Between a gripper's two jaws its slot lies open to chips and coolant, right above the workpiece. A cover is needed there. Datum: middle of the housing's finger-side face.

- The slot is 15 mm wide and runs along a face 36 mm wide
- The jaws' noses swing on arcs of 23.9 mm about axes at x ±28, 13.1 mm inside the face; they must not touch, and the gap must keep out a 2.5 mm probe
- Threads: M2.5 at (±4, ±12.5), for countersunk screws with Ø4.7 heads that have a plain rim 0.3 mm high
- The finger faces stand 3.4 mm out from the housing when parallel; with the jaws shut, 3° further, their inner edges stand 2.5 mm out; cover and screws must stay below them
- No load beyond chips and handling
- 1,500 a year

A flat plate does this job. I have it cut by laser from 304 stainless, which resists coolant without a coating, and then drilled and countersunk in a jig.

It is 15 mm wide from jaw to jaw. Its edge then lies 24.3 mm from each pivot axis, 0.4 mm clear of the nose. The length of 31.8 mm spans the slot and both rows of screws.

The thickness comes from the screws: a 90° countersink from 5.3 to 3.2 mm is 1.05 mm deep, so 1.5 mm of plate leaves a land under it. With their rims the heads end flush, 1.9 mm below the finger faces when these are parallel, and 1.0 mm below their inner edges when the jaws are shut. The corners have a 2.8 mm radius and the outer edge is rounded by 0.2 mm.

CAD program (build123d, mm):

```python
"""Centre plate."""

from build123d import *

PLATE_W, PLATE_L, PLATE_T, PLATE_R, PLATE_EDGE_R = 15, 31.8, 1.5, 2.8, 0.2
PLATE_HOLE_D = 3.2
PLATE_SINK_D = 5.3
PLATE_SCREWS = [(sx * 4, sy * 12.5) for sx in (-1, 1) for sy in (-1, 1)]

with BuildPart() as plate:
    with BuildSketch():
        RectangleRounded(PLATE_W, PLATE_L, PLATE_R)
    extrude(amount=PLATE_T)
    fillet(plate.edges().group_by(Axis.Z)[-1], PLATE_EDGE_R)
    with Locations(*[(x, y, PLATE_T) for x, y in PLATE_SCREWS]):
        CounterSinkHole(PLATE_HOLE_D / 2, PLATE_SINK_D / 2, counter_sink_angle=90)

result = plate.part
```
